- Holds the guided air cylinder that raises a stop gate in a pallet conveyor.
- Datum: the cylinder's top face and vertical centre line.
- Cylinder body: 110 mm wide, 48 mm deep, 128 mm high. Four M6 x 55 screws pass through its depth, 23.5 mm either side of the centre, 42 and 84 mm below the datum.
- Behind it is a thin-walled 80 mm square tube, whose flat face runs from 34 to 114 mm below the datum. The pad is welded to it.
- A pallet striking the gate pushes toward the tube; allow 200 N at 325 mm above the datum.
- Paper dust, indoors.
- Ten a year.

The tube wall is too thin to thread and may pull out of flat when welded, so the cylinder gets a plate of its own. It is 8 mm S235, laser cut, with four M6 threads tapped in a jig. The threaded face is masked when the frame is painted.

The screws are 55 mm long and the body is 48 mm deep, so 7 mm enters the plate and stops short of the tube.

The plate is as wide as the cylinder, 110 mm, and runs from 20 to 128 mm below the datum. It stands 14 mm past the tube above and below, which leaves an edge for the welds.

A knock tips the cylinder about the plate's top edge: 200 N x 345 mm = 69 N m. The lower screws, 64 mm from that edge, take about 480 N each, a light load for M6.

The part in CadQuery (millimetres):

```python
"""Gate pad. x and z start from the brief's datum; y = 0 is the tube's face, 32 mm behind the cylinder's centre line."""

import cadquery as cq

GATE_BODY = (110, 48, 128)
GATE_PAD_T = 8
GATE_SCREWS = [(x, z) for x in (-23.5, 23.5) for z in (-42, -84)]

plate = (
    cq.Workplane("XZ")
    .center(0, (-GATE_BODY[2] - 20) / 2)
    .rect(GATE_BODY[0], GATE_BODY[2] - 20)
    .extrude(GATE_PAD_T)
    .edges("|Y")
    .fillet(4)
)
holes = cq.Workplane("XZ").pushPoints(GATE_SCREWS).circle(6 / 2).extrude(GATE_PAD_T)

result = plate.cut(holes)
```
